This is what a held object rests against in a powered hand: the cover of the palm. Datum: x from the wrist, y toward the thumb, z out of the back of the hand.

- It lies on a metal frame whose palm face is at z = -12. The frame is 2.5 mm thick and spans about x = 5 to 110, y = -50 to 47.
- M2 x 6 screws into the frame at (92.3, 39.5) and (78.6, -43.7); an M4 x 16 screw through it at (9.5, -24).
- Five screw heads, 5.7 mm wide and 1.65 mm high, stand on the frame: at x = 12.6, y = -11, -4 and 3, and at x = 34.4, y = -5 and 4.
- Two tabs, 6.4 mm wide and 3.5 mm high, run from (57, 22) and (57, 40) toward the wrist, for 9 and 12.5 mm.
- The thumb's field takes the corner beyond the line through (5.4, 9), (48.2, 11.8) and (50.6, 46.2).
- The metal wrist plate ends at x = 5, and its tab, at y = -35 to -49.5, ends at x = 13. Both reach below the frame.
- Fully bent, the fingers come down past the frame's far edge, less than 1 mm from it.
- Fingertips press objects on it with about 22 N in all.
- It should look like a padded palm and hide the frame's edges. Fifty a year.

A padded look with pockets behind it would need a costly mould, and 50 a year don't justify one. I have it sintered from white PA12 powder, which needs no draft and leaves the hollows free.

The base is a 1.5 mm sheet on the frame. Five pads rise from it, four to 5.3 mm from the frame and the heel pad to 7.5 mm, with rounded edges. They are hollow, 1.3 mm thick on top and 1.8 mm at the sides, to save weight. The screw heads and the two tabs disappear into pockets under the pads.

The M2 screws don't bear on the thin skin. Each sits on a solid post that reaches down to the frame, with its seat 4 mm from it, so a 6 mm screw has 2 mm left for the thread. The M4 screw has a broader post of its own.

No head stands above the pads, where it could scratch what is held. The M2 screws have cheese heads to DIN 84, 1.3 mm high, which end level with the pads in recesses 1.3 mm deep; those to ISO 1207 can be 1.4 mm high and would stand out by 0.1 mm, and pan heads, 1.6 mm high, by 0.3 mm. The M4 head is 2.2 mm high and its seat lies 5.2 mm from the frame, so it ends 0.1 mm below the top of the heel pad; on a seat at 5.5 mm it would top the pad by 0.2 mm.

Along the thumb and little-finger sides a hem, 2.2 mm high, covers most of the frame's edge. Toward the fingers the edge stays bare, for the bent fingers leave no room for a hem. There the cover doesn't hide it, so I have asked the frame's designer to have the frame anodised black, to match the black cover on the back of the hand.

At y = 0 the cover's rounded nose ends at x = 5.3, which leaves a gap of 0.3 mm to the wrist plate. The outline's corner there lies at x = 4.9; at 4.3 the nose would reach x = 4.98 and leave no gap.

The part in CadQuery (millimetres):

```python
"""Palm cover."""

import math
import cadquery as cq

CLEAR = {2: 2.2, 3: 3.4, 4: 4.5, 5: 5.5}
PRINTED_M2 = 2.4
FRAME_Z, COVER_Z, PAD_WALL = (-12, -9.5), -13.5, 1.3
COVER_OUTLINE = [(7, 8.6, 1), (7, 6, 3), (4.9, 0, 7), (7, -6, 3), (7, -20, 1), (5.6, -21.5, 1), (5.6, -27.8, 2), (9.6, -29.7, 2), (14.4, -36.3, 5), (19.2, -41.5, 9), (28.6, -47.5, 12), (79.8, -51.8, 1.5),
                 (82.3, -29, 1.5), (92, -29.6, 3), (103, -26.6, 1.5), (104.4, -4.2, 3), (109.5, 0.6, 2), (109.6, 22.6, 1.5), (95, 26.8, 1.5), (94.1, 48.2, 1.5), (51, 46.3, 1), (48.6, 11.4, 1)]
PADS = [(-17.3, [(71, 46, 2.5), (71.2, -1.7, 2), (103.6, -3.7, 2), (108.6, 1.2, 3), (108.8, 21.3, 2), (93.6, 25, 1), (93.2, 46.8, 2)]),
        (-17.3, [(70.6, -3.2, 2.5), (63.9, -49.4, 2), (78.9, -50.7, 2), (81, -27.9, 1), (92, -28.6, 3), (102.2, -25.8, 2), (103.4, -5.2, 2)]),
        (-17.3, [(51.6, 45.2, 2.5), (49.2, 10, 60), (48.9, -15, 60), (50, -48.2, 2.5), (62.3, -49.2, 2), (69.5, -3.5, 15), (69.3, 45.9, 2.5)]),
        (-17.3, [(8.6, 8, 2.5), (8.6, -15, 2), (46.8, -20.7, 2), (46.8, 10.6, 2.5)]),
        (-19.5, [(15.5, -17.6, 3), (12.3, -25, 4), (26, -44.6, 6), (31, -46.6, 8), (48.2, -47.9, 3), (47, -22.2, 3)])]
PAD_ROUND = 1.8
COVER_SCREWS, COVER_SEAT = [(92.3, 39.5), (78.6, -43.7)], -16        # for DIN 84 cheese heads, 1.3 high, level with the pads
HEEL_SCREWS, HEEL_SEAT, HEEL_BOSS = [(9.5, -24), (9.5, 25)], -17.2, 3.9        # the head, 2.2 high, ends just below the heel pad's top
LEDGE_SCREWS, LEDGE_RELIEF = [(12.6, y) for y in (-11, -4, 3)], (6.3, 1.9)        # the three screw heads nearest the wrist, under the pad beside the heel pad; width and depth of their pockets
MOUNT_SEAT = -15.5
MOUNT_SCREWS, MOUNT_TABS, MOUNT_BOSS = [(57, 22), (57, 40)], (9, 12.5), 3.2        # under the palm cover, each on a tab so long


def xy(point):
    return point.real, point.imag


def outline(corners, inset=0, z=0):
    """A polygon with round corners (x, y, r), anticlockwise, drawn in by inset."""
    points, arcs = [complex(x, y) for x, y, _ in corners], []
    for before, here, after, (*_, r) in zip(points[-1:] + points, points, points[1:] + points[:1], corners):
        come, go = (here - before) / abs(here - before), (after - here) / abs(after - here)
        turn = math.atan2((go / come).imag, (go / come).real)
        r = math.copysign(max(r - math.copysign(1, turn) * inset, 0.3) if r else 0, turn)
        centre = here + (come + go) / abs(come + go) * 1j * (r + inset) / math.cos(turn / 2)
        arcs.append((centre - 1j * r * come, centre - 1j * r * go))
    sketch = cq.Workplane("XY", origin=(0, 0, z)).moveTo(*xy(arcs[0][1]))
    for start, end in arcs[1:] + arcs[:1]:
        sketch = sketch.lineTo(*xy(start))
        if abs(end - start) > 1e-6:
            sketch = sketch.tangentArcPoint(xy(end), relative=False)
    return sketch.close()


def discs(points, d, z, height):
    """Upright cylinders on z; a negative height goes down."""
    return cq.Workplane("XY", origin=(0, 0, z)).pushPoints(points).circle(d / 2).extrude(height)


def pad(top, corners):
    return (
        outline(corners, z=top)
        .extrude(COVER_Z + 0.5 - top)
        .faces("<Z")
        .edges()
        .fillet(PAD_ROUND if top > -19 else PAD_ROUND + 1)
    )


floor = FRAME_Z[0]
part = outline(COVER_OUTLINE, z=COVER_Z).extrude(floor - COVER_Z)
for hem in ([(51.2, 45, 0), (93.3, 46.9, 0), (93.3, 50, 0), (51.2, 50, 0)], [(79, -50.5, 0), (29, -46.3, 10), (19.9, -40.5, 8), (15.3, -35.7, 0), (10, -40, 0), (25, -55, 0), (79, -55, 0)]):
    part = part.union(outline(hem, z=floor).extrude(2.2).intersect(outline(COVER_OUTLINE, z=floor).extrude(2.2)))
for top, corners in PADS:
    part = part.union(pad(top, corners))
for top, corners in PADS:
    part = part.cut(outline(corners, PAD_WALL + 0.5, z=floor).extrude(top + PAD_WALL - floor))
for (x, y), reach in zip(MOUNT_SCREWS, MOUNT_TABS):
    width = 2 * (MOUNT_BOSS + 0.4)
    part = part.cut(
        cq.Workplane("XY", origin=(x - reach / 2, y, floor))
        .slot2D(reach + width, width)
        .extrude(MOUNT_SEAT - floor - 0.3)
    )
part = part.cut(discs(LEDGE_SCREWS, LEDGE_RELIEF[0], floor, -LEDGE_RELIEF[1]))
for points, r, seat, d in ((COVER_SCREWS, 2.2, COVER_SEAT, PRINTED_M2), (HEEL_SCREWS[:1], HEEL_BOSS, HEEL_SEAT, CLEAR[4])):
    part = (
        part.cut(discs(points, 2 * r, seat, -5))
        .union(discs(points, 2 * (r + 0.1), seat, floor - seat))
        .cut(discs(points, d, -30, 40))
    )

result = part
```
